Sensor plugs on a robot's gripper go into an input block that must stand upright above a cable duct. This part holds the block. Heights are from the duct's top face.

- The duct is 38.1 mm wide, with a 3.2 mm wall. Two M6 × 16 screws come up through it, 20 mm apart along the duct.
- The block is 50 × 112 × 24 mm. Its two M5 × 35 screws sit 55 and 135 mm up, one above the other, and pass through its 24 mm.
- A cable grommet in the duct begins 30 mm to one side of the centre.
- Fitters push plugs in with about 50 N, up to 137 mm above the duct.
- The gripper moves fast, so the block mustn't wobble.
- 120 a year.

A solid post needs no bends, welds or brackets, so I saw one from 6061-T6 flat, 38.1 × 25.4 mm, to a length of 145 mm. That puts the upper M5 thread 10 mm below its top.

A 50 N push at 137 mm tips it with 6.9 N m. The screws resist over half the depth, 12.7 mm, so each pulls with only 270 N. The bar itself sees under 2 MPa and bends by only about 0.01 mm, which keeps the block steady.

The threads set the section. The M5 holes go 14 mm deep into the front and end blind, with over 7 mm of metal behind the drill's point. The M6 holes in the foot stand 10 mm to each side of the middle and keep 6 mm of wall. At 19 mm from its centre, the post's side leaves 11 mm to the grommet. It is drilled, tapped, tumbled and painted.

The part in FreeCAD (millimetres):

```python
"""Signal post. Its top is at z = 0, and its foot stands on the duct at z = -145."""

import math
import FreeCAD as App
import Part
from FreeCAD import Vector

X = Vector(1, 0, 0)
Y = Vector(0, 1, 0)
Z = Vector(0, 0, 1)

PITCH = {3: 0.5, 4: 0.7, 5: 0.8, 6: 1, 8: 1.25, 10: 1.5, 12: 1.75, 16: 2, 20: 2.5, 24: 3}
POST = (38.1, 25.4, 145)
POST_BOLTS = (-10, 10)
SIGNAL_BOLTS = ((0, -40), (0, 40))


def pilot_drill(d, depth):
    """Diameter and depth of the drill that goes first."""
    pitch = PITCH[d]
    return round(d - pitch + 0.01, 1), depth + 3 * pitch


def drill(at, along, d, depth):
    core, deep = pilot_drill(d, depth)
    point = core / 2 / math.tan(math.radians(59))
    return [
        Part.makeCylinder(d / 2, depth, at, along),
        Part.makeCylinder(core / 2, deep, at, along),
        Part.makeCone(core / 2, 0, point, at + along * deep, along),
    ]


POST_FACE = Vector(0, -POST[1] / 2, -50)

tools = []
for x in POST_BOLTS:
    tools += drill(Vector(x, 0, -POST[2]), Z, 6, 16)
for x, z in SIGNAL_BOLTS:
    tools += drill(POST_FACE + X * x + Z * z, Y, 5, 14)

block = Part.makeBox(*POST, Vector(-POST[0] / 2, -POST[1] / 2, -POST[2]))

result = block.cut(tools).removeSplitter()
Part.show(result)
```
